A 7 kg battery pack sits inside a robot's chassis and is changed from below. This part closes the opening and carries the pack. All positions are from the opening's centre.

- Opening in the chassis floor: 316 × 186.
- Threads in the floor: M5 at x 0 and ±150, y ±108.
- Foam gasket, lying between outlines of 318 × 188 and 334 × 204, squeezed to 2 mm by spacers at the screws.
- Pack: 300 × 170, standing on this part, with four M5 threads in its base at x ±120, y ±65.
- Kerbs shake the pack with up to five times its weight.
- Spray and grit strike the underside. Water that gets in must run out.

Yearly need: 20.

A flat plate is enough, so there is nothing to fold: 3 mm 5052-H32, laser cut and powder coated against spray.

In a shock the pack pulls with 5 × 68.7 = 343 N. Half goes to each row of screws, 43 mm from the pack's own fixings, which makes 7.4 N m. Across the 360 mm length the plate has 360 × 3²/6 = 540 mm³, so 14 MPa.

The plate measures 360 × 244, which covers the gasket and leaves 14 mm from the screws' centres to the long edges. The six hatch screws stand outside the gasket, so their holes in this plate need no sealing washers. The four pack screws are inside it and do. All ten holes are 5.5.

Two 6 mm holes for drain valves lie at x ±154.5, in the 8 mm gap between the pack's end and the opening's edge.

CAD program (FreeCAD, mm):

```python
"""Battery hatch."""

import FreeCAD as App
import Part
from FreeCAD import Vector

BOTH = (1, -1)
CLEAR = {3: 3.4, 4: 4.5, 5: 5.5, 6: 6.6, 8: 9}  # clearance holes
PLATE = 3
BATTERY = (300, 170, 125)
HATCH = (360, 244)
BATTERY_SCREWS = [(x, y) for x in (-120, 120) for y in (-65, 65)]
HATCH_SCREWS = [(x, y) for x in (-150, 0, 150) for y in (-108, 108)]
VALVE_HOLE = 6
HATCH_VALVES = [(s * (BATTERY[0] / 2 + 4.5), s * 60) for s in BOTH]

plate = Part.makeBox(*HATCH, PLATE, Vector(-HATCH[0] / 2, -HATCH[1] / 2, -PLATE))
corners = [e for e in plate.Edges if e.BoundBox.ZLength > PLATE / 2]
plate = plate.makeFillet(12, corners)

holes = [
    Part.makeCylinder(CLEAR[5] / 2, PLATE + 2, Vector(x, y, -PLATE - 1))
    for x, y in HATCH_SCREWS + BATTERY_SCREWS
]
holes += [
    Part.makeCylinder(VALVE_HOLE / 2, PLATE + 2, Vector(x, y, -PLATE - 1))
    for x, y in HATCH_VALVES
]

result = plate.cut(holes)
Part.show(result)
```
